- Job: one upright wall of a welded frame that hangs under a crane's end carriage and carries two cross rods. Datum: middle of the wall's lower edge.
- Rods: 25 mm, axes 36 mm either side of the datum and 31 mm up. They must float enough to line up with their bushes; the welding jig holds both walls' seats in line to 0.2 mm.
- End plates close the frame 62.5 mm either side of the datum, from the lower edge to 65 mm up.
- Inside, cross plates meet it from 145 to 225 mm up; outside, gussets do. A mounting plate lies on top at 225 mm, and a rod keeper outside, from 32.5 to 58.5 mm.
- Loads in an earthquake: 8 kN downward at a rod; 5 kN across the wall, which bends it between end plates and cross plates.
- Indoors, dusty. 250 a year.

The neighbours fix the outline at 125 × 225 mm, so thickness is the main choice. Between 65 and 145 mm up, the wall stands alone and bends in an S: 5 kN × 40 mm = 200 N·m. In 10 mm plate that gives 200,000 / 2,083 = 96 MPa, well inside S355. In 6 mm plate it would be 267 MPa.

The plate is laser-cut and stays a plain rectangle, with square edges for the welds. The two rod seats are drilled before welding, at 25.5 mm. The half millimetre covers the jig's 0.2 mm and still lets the rods settle to their bushes. Under each seat 18 mm of plate remains, and the rod bears on it with 8,000 / (25 × 9) = 36 MPa. Both rims of each seat have a 0.5 mm chamfer, so that the rod enters without scraping its surface.

The model, in CadQuery:

```python
"""Side plate, drawn lying on its inner face: Y runs up the wall, Z outward."""

import cadquery as cq

PLATE = 10
BODY_LENGTH = 125
BODY_HEIGHT = 225
ROD_SIZE = 25  # stock hard-chromed rod, f7
ROD_SEAT = ROD_SIZE + 0.5  # the jig holds the seats in line to 0.2; the rods float in them and line up with the bushes
ROD_PITCH = 72
ROD_RISE = 31
LEAD_IN = 0.5


def pair(pitch, y=0):
    """Two places, a pitch apart along X."""
    return [(-pitch / 2, y), (pitch / 2, y)]


plate = (
    cq.Workplane("XY")
    .box(BODY_LENGTH, BODY_HEIGHT, PLATE, centered=(True, False, False))
    .pushPoints(pair(ROD_PITCH, ROD_RISE))
    .circle(ROD_SEAT / 2)
    .cutThruAll()
    .edges("%CIRCLE")
    .chamfer(LEAD_IN)
)

result = plate
```
